- A cable trunk, 3.5 mm across, runs from a powered glove up the forearm. This part guides it where it crosses the wrist.
- Datum: the middle of the wrist on the palm side; distances run toward the elbow. The part's middle lies at 1 mm.
- The trunk must slide lengthwise as the wrist bends, with its clear plastic jacket unharmed.
- The glove's hand piece, a thin knit, lies under the part. The cuff's edge covers it from 4 mm on. Ahead of the cuff the hand piece rucks up, and stands about 2 mm higher than the cuff does. Thread of 0.5 mm may go through the hand piece only ahead of that edge.
- Side load: a few newtons, from the trunk's stiffness. The tendons' pull stays inside the trunk.
- Room: 20 mm long, 9 mm high.
- Sweat, lint, washing. 50 a year.

The trunk has to slide, so the bore is 3.8 mm, 0.3 mm over the jacket. It opens to 4.2 mm at both ends, so no sharp edge scrapes the jacket when the wrist bends.

The barrel is 14 mm long, four times the trunk's diameter, which keeps the trunk in line at the wrist. The hand piece may be stitched only ahead of the cuff's edge. So the three lashing grooves sit 4 and 1.5 mm ahead of the collar's middle and 1 mm behind it, and the plain rear end lies over the cuff.

The barrel is 6.2 mm across, with a thicker rear end of 7.2 mm. The grooves are 0.8 mm wide and 0.4 mm deep, and leave 0.8 mm of wall, enough for a few newtons.

It is powder printed in PA12 with the bore upright, which keeps the bore round. The bore is open at both ends, so the packed powder can be blown out after printing.

The model, in FreeCAD:

```python
"""Wrist collar. x runs along the bore toward the elbow, from the collar's middle, which lies 1 mm behind the middle of the wrist."""

import math

import FreeCAD as App
import Part
from FreeCAD import Vector

TRUNK = 3.5
COLLAR_BORE = TRUNK + 0.3
LASHING = 0.8
COLLAR_SIZES = {"wrist": (14, 6.2), "cuff": (7, 5.5)}  # length, outside
WRIST_COLLAR_GROOVES = (-4, -1.5, 1)


def lashed_barrel(start, end, outside, grooves):
    """A barrel along x, with grooves for the thread that lashes it down."""
    radius = outside / 2
    rounding = 0.5
    inset = rounding * (1 - math.sqrt(0.5))

    edges = [
        Part.makeLine(Vector(start, 0, 0), Vector(start, radius - rounding, 0)),
        Part.Arc(
            Vector(start, radius - rounding, 0),
            Vector(start + inset, radius - inset, 0),
            Vector(start + rounding, radius, 0),
        ).toShape(),
    ]
    last = Vector(start + rounding, radius, 0)
    for x in grooves:
        near = Vector(x - LASHING / 2, radius, 0)
        far = Vector(x + LASHING / 2, radius, 0)
        edges.append(Part.makeLine(last, near))
        edges.append(Part.Arc(near, Vector(x, radius - LASHING / 2, 0), far).toShape())
        last = far
    edges += [
        Part.makeLine(last, Vector(end - rounding, radius, 0)),
        Part.Arc(
            Vector(end - rounding, radius, 0),
            Vector(end - inset, radius - inset, 0),
            Vector(end, radius - rounding, 0),
        ).toShape(),
        Part.makeLine(Vector(end, radius - rounding, 0), Vector(end, 0, 0)),
        Part.makeLine(Vector(end, 0, 0), Vector(start, 0, 0)),
    ]
    section = Part.Face(Part.Wire(edges))
    return section.revolve(Vector(0, 0, 0), Vector(1, 0, 0), 360)


def passage(*corners):
    """A round hollow along x, through corners of (x, diameter)."""
    points = [Vector(corners[0][0], 0, 0), Vector(corners[-1][0], 0, 0)]
    points += [Vector(x, d / 2, 0) for x, d in reversed(corners)]
    section = Part.Face(Part.makePolygon(points + [points[0]]))
    return section.revolve(Vector(0, 0, 0), Vector(1, 0, 0), 360)


end, outside = COLLAR_SIZES["wrist"][0] / 2, COLLAR_SIZES["wrist"][1]
collar = lashed_barrel(-end, end - 1, outside, WRIST_COLLAR_GROOVES)
collar = collar.fuse(lashed_barrel(2.5, end, outside + 1, ())).removeSplitter()
collar = collar.cut(passage((-end, COLLAR_BORE + 0.4), (0.3 - end, COLLAR_BORE), (end - 0.3, COLLAR_BORE), (end, COLLAR_BORE + 0.4)))

result = collar.removeSplitter()
Part.show(result)
```
